Fixed part of a vertical axis that carries a 4.3 kg bonding head. Datum: middle of the carriage's screw pattern, x right, z up, in the upper setting.

- Behind: carriage with M6 threads at x ±55, z ±65.5, and 6 mm pins at x 0, z ±65.5, standing 8 proud. The axis must also mount 38 mm lower.
- In front: two rails, 12 wide and 174 long, at x ±40, z −77 to 97, M3 every 25. They must be parallel.
- Ball screw: axis 3 mm behind the rails' seats. Its bearing block and lower stop, 51 wide, seat 20 mm behind them; M5 at x ±18, z 94 and −58.
- Top, at z 145: motor plate, M5 at x ±38, 15 mm behind the rails' seats.
- Two sensors at x −61.5, z −41 and 37, M3. Cable bracket behind, M4 at x 0, z 121 and 137.
- Peak screw thrust: 1,090 N.
- 60 a year.

With the screw only 3 mm behind the rails' seats, its thrust hardly tilts the slide, but its supports must sink between the rails. So the base is a channel: a 6061 block 138 × 31.7 × 225, 30 thick at the lands, with a groove 52 wide and 20 deep. The 10 mm left behind it gives the M5 threads two diameters.

Parallel rails matter most. Both lands are milled in one set-up, and the right one has a shoulder 1.7 high that the master rail is pushed against. The left rib stands 0.5 clear, so that the second rail can follow the first.

For the lower mounting, every carriage hole is repeated 38 mm higher, which gives eight screw holes and four pin holes. A longer stroke would do the same with a longer, heavier slide. The M6 heads sink 11 mm into the lands, outside the rails, where a key reaches them from the front. The base is left bare, since a 10 µm anodised film would take about half of the 0.02 play in its pin holes.

CAD program (build123d, mm):

```python
"""Z base. A channel with the rails on its two lands, the right one against a shoulder; y = 0 is the face of the lands, and the middle of the carriage's screw pattern lies at z = 173 in the upper setting."""

from build123d import *

BACK = Vector(0, 1, 0)
UP = Vector(0, 0, 1)
FRONT = -BACK
DOWN = -UP
ORIGIN = (0, 0, 0)
CUT = Mode.SUBTRACT


def pair(pitch, middle=0):
    return [middle - pitch / 2, middle + pitch / 2]


def row(count, pitch, middle=0):
    return [middle + (k - (count - 1) / 2) * pitch for k in range(count)]


def grid(xs, ys, zs):
    """Every point with one of these x, y and z; each is a number or a list."""
    xs, ys, zs = (v if isinstance(v, list) else [v] for v in (xs, ys, zs))
    return [(x, y, z) for x in xs for y in ys for z in zs]


PITCH = {2: 0.4, 2.5: 0.45, 3: 0.5, 4: 0.7, 5: 0.8, 6: 1, 8: 1.25, 10: 1.5, 16: 2}  # ISO 261
CLEAR = {2: 2.4, 2.5: 2.9, 3: 3.4, 4: 4.5, 5: 5.5, 6: 6.6, 8: 9, 10: 11}  # ISO 273
CAP_HEAD = {2: 3.8, 2.5: 4.5, 3: 5.5, 4: 7, 5: 8.5, 6: 10, 8: 13}  # ISO 4762
LEAD_IN = 0.5
SLIP = 0.02  # a hole that slips onto a pin is reamed this much over size
DOWEL_D, DOWEL_L = 6, 16  # ISO 2338
MG12 = dict(w=12, h=8, pitch=25, m=3, grip=3.5, block_w=27, block_l=34.7, top=13, along=15, across=20, thread=3.5)
SENSOR_SPOT = 13
FLAG_L = 24
TRIP = FLAG_L / 2 + 2  # a limit trips 2 past the end of the stroke, before the buffer
MODULE_W = 146
SLIDER_TOP = 100
WING_W = 15
SLIDER_HOME = 445
WING_BOLT_X, WING_BOLT_Y = pair(110), pair(MODULE_W - WING_W)
MODULE_Y, MODULE_X = 250, -530
Y_POSE, X_POSE = 400, 40
BRIDGE_Y = MODULE_Y + SLIDER_HOME + Y_POSE
BACK_Y = 35
X_AXIS_Z = 1270
Z_STROKE = 50
SLIDE_Y = 80
SLIDE_T = 12
Z_FACE = SLIDE_Y + SLIDE_T + MG12["top"]
Z_BASE_W, Z_BASE_T, Z_BASE_Z, CHANNEL_W, CHANNEL_D = 138, 30, (93, 318), 52, 20
Z_BACK = Z_FACE + Z_BASE_T
TIP = (MODULE_X + SLIDER_HOME + X_POSE, BRIDGE_Y + BACK_Y - SLIDER_TOP - Z_BACK, 1097)
Z_BASE_BOLT_Z = [X_AXIS_Z - TIP[2] + z for z in WING_BOLT_Y]
Z_SETTINGS = (0, 38)  # the base bolts on at two heights: for work 117 to 167 over the table, and for 79 to 129, such as upright 18650 and 21700 cells
Z_RAIL_X = pair(80)
Z_RAIL_Z = 183
Z_RAIL_L = 174
Z_SUPPORT_BOLT_X = pair(36)
Z_BEARING_BOLT_Z = 267
Z_STOP_BOLT_Z = 115
Z_MOTOR_PLATE_BOLT_X = pair(76)
Z_FLAG_Z = 183
Z_SENSOR_X, Z_SENSOR_Z = -61.5, [Z_FLAG_Z + z + SENSOR_SPOT for z in (-Z_STROKE - TRIP, TRIP)]  # the upper limit is also home
X_BRACKET_BOLT_Z = [294, 310]


def rail_holes(guide, length, middle=0):
    return row(int((length - 20) // guide["pitch"]) + 1, guide["pitch"], middle)


def span(size):
    """A size about the origin, or from and to."""
    return sorted(size) if isinstance(size, tuple) else (-size / 2, size / 2)


def facing(point, way, along=None):
    """The place at a point whose z runs that way, and whose x runs along."""
    return Location(Plane(origin=point, z_dir=way, x_dir=along))


def block(x, y, z, mode=Mode.ADD):
    (x0, x1), (y0, y1), (z0, z1) = span(x), span(y), span(z)
    with Locations((x0, y0, z0)):
        Box(x1 - x0, y1 - y0, z1 - z0, align=Align.MIN, mode=mode)


def boss(d, length, points=(ORIGIN,), way=UP, mode=Mode.ADD):
    with Locations(*[facing(p, way) for p in points]):
        Cylinder(d / 2, length, align=(Align.CENTER, Align.CENTER, Align.MIN), mode=mode)


def hole(kind, d, depth, points, way):
    """Holes from these points into the piece. Threads are plain; a blind one has its core drilled three pitches further."""
    boss(d, depth, points, way, CUT)
    if kind == "blind thread":
        boss(d - PITCH[d], depth + 3 * PITCH[d], points, way, CUT)
    mouth = {"seat": LEAD_IN, "countersunk": d / 2}.get(kind)
    if mouth:
        with Locations(*[facing(p, way) for p in points]):
            Cone(d / 2 + mouth, d / 2, mouth, align=(Align.CENTER, Align.CENTER, Align.MIN), mode=CUT)


def drill(d, depth, points, way):
    hole("drilled", d, depth, points, way)


def tap(m, depth, points, way):
    hole("blind thread", m, depth, points, way)


def tap_through(m, depth, points, way):
    hole("thread", m, depth, points, way)


def dowel_hole(d, depth, points, way):
    hole("reamed", d, depth, points, way)


def dowel_sockets(points, way, depth=DOWEL_L / 2 + 2):
    """Holes that slip onto the carriage's pins."""
    dowel_hole(DOWEL_D + SLIP, depth, points, way)


def counterbore(m, depth, grip, points, way):
    """A hole for a cap screw, with this much grip left under its head."""
    hole("flat", CAP_HEAD[m] + 1, depth - grip, points, way)
    drill(CLEAR[m], grip, [Vector(p) + way * (depth - grip) for p in points], way)


floor, shoulder, rows = Z_BASE_T - CHANNEL_D, Z_RAIL_X[1] + MG12["w"] / 2, [z + drop for z in Z_BASE_BOLT_Z for drop in Z_SETTINGS]
with BuildPart() as p:
    block(Z_BASE_W, (0, Z_BASE_T), Z_BASE_Z)
    block(CHANNEL_W, (0, CHANNEL_D), Z_BASE_Z, CUT)
    for rib in ((shoulder, shoulder + 3), (-shoulder - 0.5, -shoulder - 3)):
        block(rib, (-1.7, 0), Z_BASE_Z)
    counterbore(6, Z_BASE_T, 19, grid(WING_BOLT_X, 0, rows), BACK)
    dowel_sockets(grid(0, CHANNEL_D, rows), BACK, floor)
    tap(3, 8, grid(Z_RAIL_X, 0, rail_holes(MG12, Z_RAIL_L, Z_RAIL_Z)) + grid(Z_SENSOR_X, 0, Z_SENSOR_Z), BACK)
    tap_through(5, floor, grid(Z_SUPPORT_BOLT_X, Z_BASE_T, [Z_STOP_BOLT_Z, Z_BEARING_BOLT_Z]), FRONT)
    tap_through(4, floor, grid(0, Z_BASE_T, X_BRACKET_BOLT_Z), FRONT)
    tap(5, 12, grid(Z_MOTOR_PLATE_BOLT_X, Z_BASE_T / 2, Z_BASE_Z[1]), DOWN)

result = p.part
```
